We need the plate on which a mobile carton handler's base is built, 20 a year. Datum: base centre at floor level, x rearward, z up. Its top is at z 36; keep 15 mm of air below everything.

On it stand:
- six frame posts, M8, at (±85, ±190) and (175, ±95)
- the front axle's pivot block, 44 wide, x −118 to −84, M6 at x −106 and −91, y ±14
- two wheel seats on the rear diagonals, feet 72 wide from radius 236 to 260, M6 at radius 248, ±27 across
- battery pillars, M5, (146 and 214, ±82); battery stops, M4 studs, (119 and 243, ±55)
- panel posts, M4, x 266 and 274, y −13 and 43
- four drives, M4, (±30, ±136 and ±224).

The rocking front axle starts at x −122. A 124 mm drum must pass down at (60, 0); its cover takes M4 on a 146 circle. Each wheel carries up to 785 N at radius 288.

The plate carries wheel loads out to its corners and takes many small threads, so I choose 10 mm S355, laser-cut, then drilled and tapped. At a rear wheel, 785 N acts 96 mm outside the line through the two nearest posts: 75 N m. Between their holes 122 mm of plate remain, Z = 122 × 10²/6 = 2,030 mm³, which gives 37 MPa. The pivot block loads the plate harder: it holds both front wheels, up to 1,570 N at x −204, 120 mm ahead of its rear edge: 188 N m. If only the 44 mm of plate behind the block took this, Z = 44 × 10²/6 = 733 mm³ and the stress would be about 256 MPa, still under the 355 MPa at which S355 yields; the plate on either side shares the load. The thickness also holds the M4 threads directly, without nuts, and puts about 11 kg low in the base.

The outline is a disc of 244 mm radius. Tabs run out only under the wheel seats, the battery stops and the panel. The front is cut straight at x −118, which leaves 4 mm to the rocking axle. A 130 mm hole lets the 124 mm drum through with 3 mm all round. Posts, seats, pivot block, pillars and panel posts are screwed from below through clearance holes. Cut edges and thread mouths are deburred, as hands reach in here.

CAD program (FreeCAD, mm):

```python
"""Floor plate."""

import math
import FreeCAD as App
import Part
from FreeCAD import Vector

Z = Vector(0, 0, 1)


def polar(r, angle):
    return Vector(r * math.cos(math.radians(angle)), r * math.sin(math.radians(angle)), 0)


def ring(d, count, first=0.0):
    """The points of a bolt circle."""
    return [tuple(polar(d / 2, first + k * 360 / count))[:2] for k in range(count)]


def grid(us, vs):
    return [(u, v) for u in us for v in vs]


def shifted(points, du, dv):
    return [(u + du, v + dv) for u, v in points]


def both(value):
    return (-value, value)


WAIST_X = 60  # the waist stands behind the middle of the base
CLEAR = {3: 3.4, 4: 4.5, 5: 5.5, 6: 6.6, 8: 9}  # clearance holes, ISO 273 medium
FLOOR_Z, FLOOR_T, FRAME_R = 26, 10, 244
SERVICE_HOLE_D = 130  # under the waist: with the rear wheel units off (two screws each), its cap, drive and brake come out downward
SERVICE_SCREWS = shifted(ring(146, 4), WAIST_X, 0)
FLOOR_FRONT = -118
POSTS_AT = grid(both(85), both(190)) + grid([175], both(95))
PIVOT_SCREWS = grid((-106, -91), both(14))
WHEEL_ANGLES = (135, 225, 45, 315)
SEAT_R = 236
SEAT_T = 24
SEAT_HALF = 36
SEAT_SCREWS = grid(both(27), [SEAT_T / 2])
BATTERY_X, BATTERY = 181, (112, 150, 143)  # it slides out backward, with plug panel and rear stops off and the clamps slackened
CLAMP_XS = (146, 214)
CLAMP_Y = 82
CLAMP_PILLARS, BATTERY_STOP = grid(CLAMP_XS, both(CLAMP_Y)), (12, 18)
BATTERY_STOPS = shifted(grid(both((BATTERY[0] + BATTERY_STOP[0]) / 2), both(55)), BATTERY_X, 0)
PANEL_X = 281
PANEL_Y = 15
PANEL_W = 66
PANEL_T = 3
PANEL_POST = (16, 10)  # a post behind each edge of the panel takes a kick on the main switch
PANEL_POSTS = shifted(grid([PANEL_X - PANEL_T - PANEL_POST[0] / 2], both((PANEL_W - PANEL_POST[1]) / 2)), 0, PANEL_Y)
PANEL_POST_SCREWS = grid(both(4), [0])
PANEL_FOOT_SCREWS = [p for at in PANEL_POSTS for p in shifted(PANEL_POST_SCREWS, *at)]
EAR = 6
UNITS = {  # length, width, height; where each stands: x, y, turn
    "Wheel drive": ((76, 50, 28), [(x, side * 180, side * 90) for x in both(30) for side in (1, -1)])}


def holes(points, d):
    """Holes through the floor."""
    return [Part.makeCylinder(d / 2, FLOOR_T, Vector(x, y, FLOOR_Z)) for x, y in points]


def patch(us, vs, radius=0):
    """A rectangular piece of the floor, from its edges."""
    box = Part.makeBox(us[1] - us[0], vs[1] - vs[0], FLOOR_T, Vector(us[0], vs[0], FLOOR_Z))
    if radius:
        upright = [e for e in box.Edges if e.BoundBox.ZLength > FLOOR_T / 2]
        box = box.makeFillet(radius, upright)
    return box


def seat_places(points):
    """Points of a wheel seat's foot, (across, outward), at each of the four wheels."""
    return [[tuple(polar(SEAT_R + r, a) + polar(t, a + 90))[:2] for t, r in points] for a in WHEEL_ANGLES]


def unit_screws(*names):
    return [tuple(Vector(x, y, 0) + polar(side * (UNITS[name][0][0] / 2 + EAR), turn))[:2]
            for name in names for x, y, turn in UNITS[name][1] for side in (-1, 1)]


plate = Part.makeCylinder(FRAME_R, FLOOR_T, Vector(0, 0, FLOOR_Z))
seat = patch((SEAT_R - SEAT_T, SEAT_R + SEAT_T), both(SEAT_HALF + 5), 4)
plate = plate.multiFuse([
    patch((0, PANEL_X), (PANEL_Y - PANEL_W / 2 - 2, PANEL_Y + PANEL_W / 2 + 2), 4),
    patch((0, BATTERY_STOPS[-1][0] + 10), both(BATTERY_STOPS[-1][1] + 10), 4),
    seat.rotated(Vector(0, 0, 0), Z, -45),
    seat.rotated(Vector(0, 0, 0), Z, 45),
]).removeSplitter()
plate = plate.cut(patch((-FRAME_R - 1, FLOOR_FRONT), both(FRAME_R + 1)))

cuts = holes([(WAIST_X, 0)], SERVICE_HOLE_D)
cuts += holes(POSTS_AT, CLEAR[8])
cuts += holes(PIVOT_SCREWS + sum(seat_places(SEAT_SCREWS)[2:], []), CLEAR[6])
cuts += holes(CLAMP_PILLARS, CLEAR[5])
cuts += holes(PANEL_FOOT_SCREWS, CLEAR[4])
cuts += holes(SERVICE_SCREWS + BATTERY_STOPS + unit_screws("Wheel drive"), 4)

result = plate.cut(cuts).removeSplitter()
Part.show(result)
```
